The back of a wall switch needs closing over its live circuit board. Origin: centre of the mounting plane, x right, y up, z outward.

- Board: 62 mm wide, y 10 to 41, back face z 3.6, with solder pins 1 mm proud. Its two lower corners are cut away outside x ±20.5, up to y 23. Clamp it with two 2.9 mm screws at x ±27, y 27, which run forward into the housing.
- Housing: opening 84 mm square. Only screw heads may project behind z 0, since the unit may sit on a flush box.
- A press plate has its back at z 20.5 and its upper edge at y 21.5. Stop that edge after 0.3 mm; it brings 45 N when the plate is pushed with 100 N. The plate then tilts and drops 5 mm.
- Two plugs, x ±1.5 to ±18.5, hang from the board down to y −9. Keep them from working loose, yet removable by hand.
- UL 94 V-0, −10 to +55 °C.
- 100,000 a year.

One ABS V0 moulding does all three jobs: cover, backstop and plug catch. The plate is 83 × 31.7 mm and 1.5 mm thick, with its back at z 0.1, just inside the housing. A rim and two bosses carry the board and leave 1 mm behind the solder pins.

Two legs rise to z 20.2 to stop the press plate. Each takes about 22 N. They touch it only 5.5 mm from the line of the screws, so the thin cover bends little. The legs are channels with 1.7 mm walls, which keeps them stiff without a thick lump that would sink in moulding. Their tops fall away at 10°, to clear the plate as it tilts and drops.

A springy clip, 2 mm thick and about 19 mm long, hooks 0.7 mm under each plug. Bending it clear strains it 1.5 × 2 × 0.7/19² = 0.6%, so a finger can free the plug again and again.

The part in FreeCAD (millimetres):

```python
"""Board cover."""

from math import radians, tan
import FreeCAD as App
import Part
from FreeCAD import Vector

WALL = 2
RIB = 1.2
WEB = 1.7
PLAY = 0.2
INSIDE_R = 0.5
LAND = 0.6  # the flat on the crest of a barb
RIB_DRAFT = 0.6
CORNER_R = 1.3
ELEMENT_Y = (-30, 21.5)
ELEMENT_BACK = 20.5
BOARD_Y = (10, 41)
BOARD_Z = 3.6
BOSS_X = 27
BOSS_Y = 27
BOSS_D = 6
SCREW_HOLE = 3.2
POLE_X = 10
PLUG = (17, 18, 11)
PLUG_Y = BOARD_Y[0] - 1
CLIP_X = POLE_X + PLUG[0] / 2 + 0.1
CLIP_BARB = 0.8
COVER_X, COVER_Y, COVER_Z = 41.5, (9.8, 41.5), (1.6, 0.1)  # sunk, so that the housing also seats on a flush box
LEG_X, LEG_Y, LEG_SLOPE = (21, 34), (15, 22.5), tan(radians(10))
LEG_TOP = ELEMENT_BACK - 0.3  # set back, so that a thin board cannot draw the legs tight against the press plate
UP = Vector(0, 0, 1)


def about(middle, width):
    return middle - width / 2, middle + width / 2


def pair(shape):
    """The shape and its mirror image on the other side."""
    return shape.fuse(shape.mirror(Vector(0, 0, 0), Vector(1, 0, 0)))


def polygon(points):
    return Part.Face(Part.makePolygon(points + points[:1]))


def draft(z):
    """How far a drafted side moves in from z[0] to z[1]."""
    return abs(z[1] - z[0]) * tan(radians(RIB_DRAFT))


def drafted(outline, z):
    """A prism that has the convex, counterclockwise outline at z[0] and narrows toward z[1]."""
    points = [Vector(x, y, z[0]) for x, y in outline]
    count = len(points)
    ends = []
    for i, point in enumerate(points):
        before = UP.cross((point - points[i - 1]).normalize())
        after = UP.cross((points[(i + 1) % count] - point).normalize())
        inset = (before + after) * (draft(z) / (1 + before.dot(after)))
        ends.append(point + inset + Vector(0, 0, z[1] - z[0]))
    faces = [polygon(points), polygon(ends)]
    for i in range(count):
        j = (i + 1) % count
        faces.append(polygon([points[i], points[j], ends[j], ends[i]]))
    return Part.Solid(Part.Shell(faces))


def rounded(x, y, z, radius):
    """A prism whose corners are centred on x and y, with radius[0] at z[0] and radius[1] at z[1]."""
    (z0, r0), (z1, r1) = sorted(zip(z, radius))
    lengthwise = polygon([
        Vector(x[0], y[0] - r0, z0), Vector(x[0], y[1] + r0, z0),
        Vector(x[0], y[1] + r1, z1), Vector(x[0], y[0] - r1, z1),
    ]).extrude(Vector(x[1] - x[0], 0, 0))
    crosswise = polygon([
        Vector(x[0] - r0, y[0], z0), Vector(x[1] + r0, y[0], z0),
        Vector(x[1] + r1, y[0], z1), Vector(x[0] - r1, y[0], z1),
    ]).extrude(Vector(0, y[1] - y[0], 0))
    corners = []
    for cx, cy, angle in ((x[1], y[1], 0), (x[0], y[1], 90), (x[0], y[0], 180), (x[1], y[0], 270)):
        corner = Part.makeCone(r0, r1, z1 - z0, Vector(0, 0, 0), UP, 90)
        corner.Placement = App.Placement(Vector(cx, cy, z0), App.Rotation(UP, angle))
        corners.append(corner)
    return lengthwise.multiFuse([crosswise] + corners).removeSplitter()


def block(x, y, z, radius):
    """A drafted rib, pad or pocket."""
    return rounded(
        (x[0] + radius, x[1] - radius), (y[0] + radius, y[1] - radius), z, (radius, radius - draft(z))
    )


def sloped(shape, y, z, slope):
    """The shape, cut by a slope that falls from (y, z) down the wall."""
    front, back = LEG_Y[0] - 1, LEG_Y[1] + 1
    top = z + slope * (back - y)
    waste = polygon([
        Vector(0, front, z + slope * (front - y)), Vector(0, back, top), Vector(0, front, top),
    ]).extrude(Vector(LEG_X[1] + 1, 0, 0))
    return shape.cut(waste)


(low, high), inside = COVER_Y, COVER_Z[0]
cover = block((-COVER_X, COVER_X), COVER_Y, COVER_Z, CORNER_R)

# A rim backs the board, and the screws clamp it through two bosses
cover = cover.fuse(block(about(0, 2 * BOSS_X + RIB), (low + PLAY, BOARD_Y[1]), (inside, BOARD_Z), CORNER_R))
cover = cover.cut(
    block(about(0, 2 * BOSS_X - RIB), (low + PLAY + RIB, BOARD_Y[1] - RIB), (BOARD_Z, inside), 0.5)
)
cover = cover.fuse(
    pair(block(about(BOSS_X, BOSS_D + 2 * WALL), (LEG_Y[1] - 1, BOSS_Y + BOSS_D), (inside, BOARD_Z), INSIDE_R))
)

# Two legs of channel section back the press plate's top edge, and slope away as it drops
z = (inside, LEG_TOP)
leg = block(LEG_X, LEG_Y, z, INSIDE_R).cut(
    block((LEG_X[0] + WEB, LEG_X[1] - WEB), (low, LEG_Y[1] - WEB), z[::-1], INSIDE_R)
)
cover = cover.fuse(pair(sloped(leg, ELEMENT_Y[1], LEG_TOP, LEG_SLOPE)))

# A springy clip hooks under each plug
x, y = CLIP_X - CLIP_BARB, PLUG_Y - PLUG[1] - 0.1
clip = [
    (x, low + 1), (x, y - LAND), (CLIP_X + LAND, y - 4), (CLIP_X + WALL, y - 4), (CLIP_X + WALL, low + 1),
]
for z in (COVER_Z, (inside, BOARD_Z)):
    # The space behind the barb widens as the clip narrows
    space = rounded((x - 1, CLIP_X), (y, low + 2), z, (0, draft(z)))
    cover = cover.fuse(pair(drafted(clip, z).cut(space)))

for x in (-BOSS_X, BOSS_X):
    cover = cover.cut(Part.makeCylinder(SCREW_HOLE / 2, BOARD_Z + 1, Vector(x, BOSS_Y, 0)))

result = cover.removeSplitter()
Part.show(result)
```
